Customers' grippers bolt to a robot's last axis through this part.

- Below it: the gripper face to ISO 9409-1-125-6-M10, with six M10 threads on a 125 mm circle, an 80 mm register and a 10 mm pin hole on that circle, midway between two threads. This face lies 22 mm below the end of the reducer's output.
- Above it: the reducer's output ends in a 100 mm spigot, 4 mm high, with eight M8 threads on a 64 mm circle and a 10 mm dowel 20 mm from the axis, midway between two threads and opposite the gripper's pin hole. The reducer's fixed case stops 5 mm above the spigot's end.
- For zeroing, a loose 4 mm wide key is pushed in from outside, into a slot in a plate on the fixed case and into the part below it. Seen from above, it stands a quarter turn anticlockwise from the dowel, 4 mm beside the centre line on the side away from the dowel, and more than 69.5 mm from the axis. It must go into the part at one angle only, and is taken out before the axis turns.
- It carries 120 kg and a peak torque of 690 N m, and grippers are changed often.
- 300 a year.

Both registers must run true to each other, so the part is turned, and the holes are drilled from the same axis. I take 42CrMo4, since the M10 threads are used at every gripper change and mild steel would wear sooner.

The disc is 146 across and 25 thick. Its rim reaches 3 mm up round the spigot and stays 2 mm below the fixed case. The M10 threads run right through it, so a gripper's screws may reach in 25 mm at most; beyond 27 mm they strike the fixed case.

The upper recess, 100 by 3, fits the reducer's spigot, and the lower one, 80 by 8, is the gripper's register. A 14 mm web remains between them. Eight M8 screws sit sunk in the web from below, so the gripper face stays clear. At the reducer's 37 N m, about 24 kN each, they hold 8 · 24 · 0.15 · 0.032 = 0.92 kN m by friction, over the 690 N m peak.

The dowel hole fixes the angle to the reducer. A slot in the rim, 4 wide, 3.5 deep and 6 high, takes the zeroing key. Its floor is half round, so a square-edged key goes in only 1.5 mm.

CAD program (FreeCAD, mm):

```python
"""Tool flange. z counts up from the gripper face; the reducer's output ends at z = 22."""

import math
import FreeCAD as App
import Part
from FreeCAD import Vector

TOOL_DROP = 195
LEAD = 0.5  # lead-in of seats and shaft ends
CLEAR = {3: 3.4, 4: 4.5, 5: 5.5, 6: 6.6, 8: 9, 10: 11, 12: 13.5, 16: 17.5}
HEAD = {3: 5.5, 4: 7, 5: 8.5, 6: 10, 8: 13, 10: 16, 12: 18, 16: 24}
DOWEL_D, DOWEL_L = 10, 24


def polar(r, angle):
    return r * math.cos(math.radians(angle)), r * math.sin(math.radians(angle))


def circle_of(r, count, start=0.0):
    return [polar(r, start + 360 * k / count) for k in range(count)]


OUTPUT4_Y = -170
OUTPUT4_SCREWS = circle_of(32, 8, 22.5)
OUTPUT4_PILOT_D = 100
OUTPUT4_DOWEL = (-20, 0)
TOOL_R, TOOL_SCREWS, TOOL_PIN, TOOL_BORE = 73, circle_of(62.5, 6, 30), (62.5, 0), 80  # ISO 9409-1-125-6-M10
ZERO_KEY = 4
ZERO_SLOT_L = 6
ZERO_SLOT_DEPTH = 3.5
ZERO4_X = 4


def broken(profile):
    """A profile of (r, z) or (r, z, chamfer) as plain points."""
    points = []
    for k, (r, z, *size) in enumerate(profile):
        for other in (profile[k - 1], profile[(k + 1) % len(profile)]) if size else ():
            share = size[0] / math.hypot(other[0] - r, other[1] - z)
            points.append((r + (other[0] - r) * share, z + (other[1] - z) * share))
        points += [] if size else [(r, z)]
    return points


def half_section(profile):
    points = [Vector(r, 0, z) for r, z in broken(profile)]
    return Part.Face(Part.makePolygon([*points, points[0]]))


def spun(profile):
    return half_section(profile).revolve(Vector(0, 0, 0), Vector(0, 0, 1), 360)


def top(z, at=(0, 0)):
    return App.Placement(Vector(*at, z), App.Rotation())


def under(z, at=(0, 0)):
    return App.Placement(Vector(*at, z), App.Rotation(Vector(1, 0, 0), 180))


def below(z, points):
    return [under(z, p) for p in points]


def hole(d, depth):
    return Part.makeCylinder(d / 2, depth, Vector(0, 0, -depth))


def counterbored(d, depth):
    wide, sunk = HEAD[d] / 2 + 0.5, d + 0.5
    return spun([(0, 0), (wide, 0), (wide, -sunk), (CLEAR[d] / 2, -sunk), (CLEAR[d] / 2, -depth), (0, -depth)])


def seat(*steps):
    """A stepped bore of (diameter, depth) with a lead-in at its mouth."""
    profile, z = [(0, 0), (steps[0][0] / 2 + LEAD, 0)], -LEAD
    for d, depth in steps:
        profile, z = [*profile, (d / 2, z), (d / 2, -depth)], -depth
    return spun([*profile, (0, z)])


def dowel_hole(depth=DOWEL_L / 2 + 1):
    """A blind reamed hole, with the drilled hole that runs on under it."""
    r = DOWEL_D / 2
    return spun([(0, 0), (r + LEAD, 0), (r, -LEAD), (r, -depth), (r - 0.15, -depth), (r - 0.15, -depth - 2),
                 (0, -depth - 2 - (r - 0.15) * math.tan(math.radians(20)))])


def key_slot():
    """A slot with a round inner end, open towards -y."""
    w, end = ZERO_KEY / 2, ZERO_SLOT_DEPTH - ZERO_KEY / 2
    left, right = Vector(-w, end, 0), Vector(w, end, 0)
    sides = Part.makePolygon([left, Vector(-w, -ZERO_KEY, 0), Vector(w, -ZERO_KEY, 0), right])
    arc = Part.Arc(right, Vector(0, ZERO_SLOT_DEPTH, 0), left).toShape()
    return Part.Face(Part.Wire([*sides.Edges, arc])).extrude(Vector(0, 0, -ZERO_SLOT_L))


TOOL_T = TOOL_DROP + OUTPUT4_Y
TOOL_FLANGE = [(TOOL_BORE / 2, 0, LEAD), (TOOL_R, 0, 1), (TOOL_R, TOOL_T, 1), (OUTPUT4_PILOT_D / 2, TOOL_T, LEAD), (OUTPUT4_PILOT_D / 2, TOOL_T - 3),
               (12, TOOL_T - 3), (12, 8), (TOOL_BORE / 2, 8)]


def turned(profile, *holes):
    """A turned piece; each of holes is a tool and the places where it cuts."""
    piece = spun(profile)
    for tool, where in holes:
        piece = piece.cut([tool.transformed(place.toMatrix()) for place in where])
    return piece


result = turned(
    TOOL_FLANGE,
    (counterbored(8, TOOL_T), below(8, OUTPUT4_SCREWS)),
    (hole(10, TOOL_T), below(0, TOOL_SCREWS)),
    (dowel_hole(), [under(0, TOOL_PIN)]),
    (seat((DOWEL_D, TOOL_T)), [top(TOOL_T - 3, OUTPUT4_DOWEL)]),
    (key_slot(), [top(TOOL_T, (ZERO4_X, -TOOL_R))]),
)
Part.show(result)
```
